A cup magazine of 8 kg hangs in a kiosk's front corner; loading it adds a push of 100 N. One bracket carries it. Origin: the magazine's axis, at the bracket's top; x to the right, y to the rear.

- Cups, 84 mm at the rim, fall through at (-66, -64) into a separator below, whose throat is 86 mm.
- A motor with a 13 mm collar hangs under the axis, with M4 screws at (-18.8, 6.5) and (37.8, 4.5).
- More M4 screws: (100, -40), (-30, 60), (-110, -20.1), (-22.3, -107.8). An M6 sensor passes at (110, -59).
- Ledges 60 mm below the top: at y = -144 from x = -7 to 131, and at y = 85 from x = -117 to 131.
- A steel plate in front of y = -144 has clearance holes for 4.2 mm tapping screws at x = 83 and 112, 38 and 25 mm down.
- The freezer begins at y = 91.
- Damp, near food. 200 a year.

The bracket is a small table that stands on two ledges, so a folded tray turned upside down fits: 304 sheet of 1.52 mm, laser-cut, with a skirt of 60 mm on all four sides. The front and rear skirts rest on the ledges. Two tapping screws in 3.3 mm pilot holes hold it in place, also when someone leans on its free front corner.

The top measures 275 x 230 mm, ending 5 mm before the freezer. The front ledge ends at x = -7, so the front skirt reaches 136 mm beyond it. With all 180 N at that free end, and the skirt taken alone, the moment is 180 x 136 = 24,480 N mm and the stress 27 MPa. The depth comes from the ledges, not from strength.

The cup hole is 88 mm, 1 mm wider all round than the throat below, so a falling cup never catches its edge. The motor's collar has a 14 mm hole and the M4 screws 4.5 mm. The skirts stop short of the corners, so nothing there needs welding.

The part in build123d (millimetres):

```python
"""Magazine bracket."""

import math
from build123d import *

SHEET = 1.52
CLEAR = {3: 3.4, 4: 4.5, 5: 5.5, 6: 6.6, 8: 9}
PILOT = 3.3  # for tapping screws 4.2
X, Y, Z = Vector(1, 0, 0), Vector(0, 1, 0), Vector(0, 0, 1)
CUT = Mode.SUBTRACT
MAG_POST = 290
MAG_AT = (372, 434)
MAG_Z = 910
TUBES = 5
TUBE_RING = 92
DROP_ANGLE = 224
TURRET_MOTOR_ANGLE = 30
BRACKET_X, BRACKET_BACK, BRACKET_HIGH, BRACKET_SCREWS = (225, 500), 520, 60, ((455, 872), (484, 885))
BASE_SCREWS = ((100, -40), (-30, 60))
THROAT = 86
INDEX_RING, INDEX_ANGLE, INDEX_D = 125, DROP_ANGLE + 1.5 * 360 / TUBES, 6
PILLAR_RING = 62
PILLARS = (135, 315, 225)
WORM_HOLES = ((-13, 15), (35, -15), (-13, -15), (35, 15))


def polar(radius, angle):
    return radius * math.cos(math.radians(angle)), radius * math.sin(math.radians(angle))


def plane(way, at):
    """The sketch plane square to an axis. Its coordinates are y, z for X; x, z for Y; x, y for Z."""
    return Plane.YZ.offset(at) if way == X else Plane.XZ.offset(-at) if way == Y else Plane.XY.offset(at)


def outline(points, radii=0):
    """A polygon with rounded corners."""
    points = [Vector(p) for p in points]
    radii = radii if isinstance(radii, (list, tuple)) else [radii] * len(points)
    edges, ends = [], []
    for k, (p, r) in enumerate(zip(points, radii)):
        a, b = (points[k - 1] - p).normalized(), (points[(k + 1) % len(points)] - p).normalized()
        half = math.radians(a.get_angle(b)) / 2
        run = r / math.tan(half) if r else 0
        ends.append((p + a * run, p + b * run))
        if r:
            edges.append(Edge.make_three_point_arc(p + a * run, p + (a + b).normalized() * (r / math.sin(half) - r), p + b * run))
    edges += [Edge.make_line(ends[k - 1][1], e[0]) for k, e in enumerate(ends) if (ends[k - 1][1] - e[0]).length > 1e-6]
    face = Face(Wire(edges))
    return face if face.normal_at().Z > 0 else -face


def prism(way, face, between, mode=Mode.ADD):
    """Extrudes a flat shape along an axis, between two levels."""
    with BuildSketch(plane(way, between[0])) as sketch:
        add(face)
    extrude(sketch.sketch, amount=between[1] - between[0], dir=way, mode=mode)


def rounds(way, centres, d, between, mode=Mode.ADD):
    """Cylinders along an axis."""
    with Locations(*[plane(way, sum(between) / 2).location * Pos(c) for c in centres]):
        Cylinder(d / 2, abs(between[1] - between[0]), mode=mode)


def holes(way, centres, d, between):
    rounds(way, centres, d, between, CUT)


def folded(way, path, between, t=SHEET, radii=None):
    """A bent strip, its bends along an axis. The metal lies to the left of the path; radii are the inner ones."""
    path, inner, near, far = [Vector(p) for p in path], [], [], []
    for k, p in enumerate(path):
        a = (p - path[k - 1]).normalized() if k else (path[1] - p).normalized()
        b = (path[k + 1] - p).normalized() if k < len(path) - 1 else a
        inner.append(p + Z.cross(a + b) * (t / (1 + a.dot(b))))
        r, left = radii[k - 1] if radii and 0 < k < len(path) - 1 else t, a.cross(b).Z
        near.append(0 if abs(left) < 1e-6 else r + t * (left > 0))
        far.append(0 if abs(left) < 1e-6 else r + t * (left < 0))
    prism(way, outline(path + inner[::-1], near + far[::-1]), between)


def inset(limits, by=2 * SHEET + 0.5):
    """The width of a flange, short of the bends at both its ends."""
    return limits[0] + by, limits[1] - by


DROP = polar(TUBE_RING, DROP_ANGLE)
INDEX_AT = polar(INDEX_RING, INDEX_ANGLE)
PILLAR_AT = [polar(PILLAR_RING, a) for a in PILLARS]
SEPARATOR_SCREWS = [(DROP[0] + x, DROP[1] + y) for x, y in PILLAR_AT[:2]]
TURRET_MOTOR_SCREWS = [tuple(Vector(p).rotate(Axis.Z, TURRET_MOTOR_ANGLE))[:2] for p in WORM_HOLES[:2]]

x, y, wall = [v - MAG_AT[0] for v in BRACKET_X], (MAG_POST - MAG_AT[1], BRACKET_BACK - MAG_AT[1]), (-SHEET, 0)
with BuildPart() as part:
    folded(Y, [(x[1], -BRACKET_HIGH), (x[1], 0), (x[0], 0), (x[0], -BRACKET_HIGH)], inset(y))
    folded(X, [(y[1], -BRACKET_HIGH), (y[1], 0), (y[0], 0), (y[0], -BRACKET_HIGH)], inset(x))
    holes(Z, [DROP], THROAT + 2, wall)
    holes(Z, [(0, 0)], 14, wall)
    holes(Z, [INDEX_AT], INDEX_D + 2, wall)
    holes(Z, SEPARATOR_SCREWS + TURRET_MOTOR_SCREWS + list(BASE_SCREWS), CLEAR[4], wall)
    holes(Y, [(u - MAG_AT[0], v - MAG_Z) for u, v in BRACKET_SCREWS], PILOT, (y[0], y[0] + SHEET))

result = part.part
```
